Under a cabinet carcass 1,090 mm long, a rail along the front and another along the rear pass the weight to the legs: 185 kg loaded, so about 910 N a rail. Measured from the middle of the rail's lower edge, the legs stand at ±432 mm; they are 38 mm wide and 30 thick, their tops rise to a 90-degree point 19 mm above the shoulders, and a central tenon 38 × 12 mm reaches 42 mm up. Pushing the cabinet sideways puts 56 Nm on each tenon. The carcass underside lies 62 mm above the lower edge and has 3.5 mm pilots, 15 mm deep, for 5 × 50 mm screws at ±165 and ±495 mm, 19 mm behind the rail's outer face. It is on show and gets kicked; make 400 a year.

Solid oak, because the rail holds a tenon and is seen from outside. It is 30 mm thick, flush with the legs, and 62 high.

Each mortise is 38.2 × 12.2 mm, which is 0.2 mm of glue play, so the tenon's edges bear when the cabinet is pushed. It is routed, then chiselled square to match. At 43 mm deep it leaves 1 mm for glue and 19 mm of oak above. V-notches take the legs' pointed tops.

Screws go up from below. Counterbores 13 mm across and 26 deep leave 36 mm of rail under the heads, so a 50 mm screw enters the carcass by 14 mm and stays short of its pilot's end.

The top 12 mm is set back 6 mm at the front and ends. This shadow gap hides any unevenness where rail and carcass meet. The lower edges are rounded to 6 mm.

CAD program (CadQuery, mm):

```python
"""Long rail. Stands on its lower edge, the show face toward -y."""

import cadquery as cq

PLAY = 0.2
WIDTH = 1090
RAIL_H, RAIL_T, SHADOW_H, SHADOW_IN, ROUND = 62, 30, 12, 6, 6
LEG_W = 38
LEG_X = 432
TENON_T = 12
LEG_TENON_L = 42
LEG_MORTISE = LEG_TENON_L + 1
BASE_SCREW_X, BASE_SCREW_IN, BASE_SCREW_SEAT = (-495, -165, 165, 495), 4, 26
BASE_SCREW_D = 5
BASE_CLEAR = 5.5
COUNTERBORE = 13


def from_below(z):
    """Workplane on the base screws' line at height z, looking down."""
    return cq.Workplane(cq.Plane(origin=(0, BASE_SCREW_IN, z), xDir=(1, 0, 0), normal=(0, 0, -1)))


rail = (
    cq.Workplane("XY")
    .box(WIDTH, RAIL_T, RAIL_H - SHADOW_H, centered=(True, True, False))
    .faces("<Z")
    .edges("|X")
    .fillet(ROUND)
)

# set back for the shadow gap
upper = cq.Workplane("XY", origin=(0, SHADOW_IN - RAIL_T / 2, RAIL_H - SHADOW_H)).box(
    WIDTH - 2 * SHADOW_IN, RAIL_T - SHADOW_IN, SHADOW_H, centered=(True, False, False)
)

# mitres for the legs' points
mitres = (
    cq.Workplane("XZ")
    .pushPoints([(-LEG_X, 0), (LEG_X, 0)])
    .polygon(4, LEG_W)
    .extrude(RAIL_T, both=True)
)

# mortises, chiselled square
mortises = (
    cq.Workplane("XY")
    .pushPoints([(-LEG_X, 0), (LEG_X, 0)])
    .rect(LEG_W + PLAY, TENON_T + PLAY)
    .extrude(LEG_MORTISE)
)

base_screws = [(x, 0) for x in BASE_SCREW_X]

result = (
    rail.union(upper)
    .cut(mitres)
    .cut(mortises)
    .copyWorkplane(from_below(0))
    .pushPoints(base_screws)
    .hole(COUNTERBORE, BASE_SCREW_SEAT)
    .copyWorkplane(from_below(BASE_SCREW_SEAT))
    .pushPoints(base_screws)
    .cskHole(BASE_CLEAR, 2 * BASE_SCREW_D, 90, RAIL_H)
)
```
